A small quadcopter lands on four stiff plastic legs, and each needs a soft end that grips a table and doesn't scratch it. The flat underside of the leg is 4.6 mm wide and reaches 3.6 mm inboard and 4.3 mm outboard of the datum, the middle of a pocket. That pocket is 4.4 mm long (inboard to outboard) and 2.0 mm wide, with 0.8 mm corner radii, and goes 2.3 mm up into the leg.

In a hard landing one foot takes 20 N straight up. The pad must stay on through landings and handling, at 0 to 40 °C, and go on by hand without tools. We need 200,000 a year.

Grip and softness call for an elastomer, and at 200,000 a year TPE from an injection mould gives pad and fixing in one shot.

The pad is 7 × 3.9 mm, so it stays inside the leg's underside all round and no edge stands out to be peeled off. Its area is about 25 mm², which puts 20 N at 0.8 MPa. It is 1.2 mm thick, with its lower edge rounded by 0.25 mm.

A peg holds it. It is 0.12 mm larger than the pocket on every side, 4.64 × 2.24 mm, so the soft material is squeezed and grips without glue. It is 1.8 mm high, because TPE keeps its volume when squeezed. A plain peg 2.2 mm high looks 0.1 mm short of the pocket's end, but it has 21.1 mm³ and the pocket holds only 19.0 mm³, so the pad would stand about 0.2 mm off the leg, where its edge can be caught and peeled. The 1.8 mm peg has 16.9 mm³ and is about 2.1 mm long once squeezed, and a groove 0.5 mm wide and 0.4 mm deep down one long side lets the air out of the pocket, so the pad closes flat. A 0.3 mm chamfer at the tip starts it into the pocket.

CAD program (build123d, mm):

```python
"""Footpad."""

from build123d import *

PAD_H, PAD_L, PAD_W = 1.2, 7, 3.9
PEG_L, PEG_W, PEG_H, PEG_GRIP = 4.4, 2.0, 1.8, 0.12  # the pocket is 2.3 deep, as the peg grows longer when squeezed
PEG_GROOVE_W, PEG_GROOVE_DEPTH = 0.5, 0.4  # it lets the air out of the pocket
SUB, CUT = Mode.SUBTRACT, Mode.INTERSECT


def outline(corners):
    """A sketch through the corners, rounded where they give a radius."""
    with BuildSketch() as sketch:
        Polygon(*[c[:2] for c in corners], align=None)
        for c in corners:
            if len(c) > 2:
                fillet(sketch.vertices().sort_by_distance((c[0], c[1], 0))[0], c[2])
    return sketch.sketch


def rectangle(a0, a1, b0, b1, r=0):
    return [(a, b, r) if r else (a, b) for a, b in ((a0, b0), (a1, b0), (a1, b1), (a0, b1))]


def grown(corners, by):
    """An outline moved outward, with the same radii."""
    moved = []
    if sum(p[0] * q[1] - p[1] * q[0] for p, q in zip(corners, [*corners[1:], corners[0]])) < 0:
        by = -by
    for before, c, after in zip([corners[-1], *corners], corners, [*corners[1:], corners[0]]):
        n, m = (Vector(q[1] - p[1], p[0] - q[0]).normalized() for p, q in ((before, c), (c, after)))
        shift = (n + m) * (by / (1 + n.dot(m)))
        moved.append((c[0] + shift.X, c[1] + shift.Y, *c[2:]))
    return moved


def prism(axis, corners, start, end, taper=0):
    """An outline extruded along x (corners are y, z), y (x, z) or z (x, y); with taper it narrows toward the end."""
    way = 1 if end > start else -1
    plane, flip = {"x": (Plane((start, 0, 0), (0, 1, 0), (way, 0, 0)), way), "y": (Plane((0, start, 0), (1, 0, 0), (0, way, 0)), -way), "z": (Plane((0, 0, start), (1, 0, 0), (0, 0, way)), way)}[axis]
    with BuildPart() as body:
        extrude(outline([(c[0], flip * c[1], *c[2:]) for c in corners]), abs(end - start), dir=(0, 0, 1))
        if taper:
            draft(body.faces().sort_by(Axis.Z)[1:-1], Plane.XY, taper)
    return plane * body.part


with BuildPart() as pad:
    with BuildSketch():
        SlotOverall(PAD_L, PAD_W + 1.6)
        Rectangle(PAD_L + 1, PAD_W, mode=CUT)
    extrude(amount=PAD_H)
    fillet(pad.edges().group_by(Axis.Z)[0], 0.25)
    add(prism("z", grown(rectangle(-PEG_L / 2, PEG_L / 2, -PEG_W / 2, PEG_W / 2, 0.8), PEG_GRIP), PAD_H, PAD_H + PEG_H))
    chamfer(pad.edges().group_by(Axis.Z)[-1], 0.3)
    side = PEG_W / 2 + PEG_GRIP
    add(prism("z", rectangle(-PEG_GROOVE_W / 2, PEG_GROOVE_W / 2, side - PEG_GROOVE_DEPTH, side + 0.1), PAD_H, PAD_H + PEG_H + 0.1), mode=SUB)

result = pad.part
```
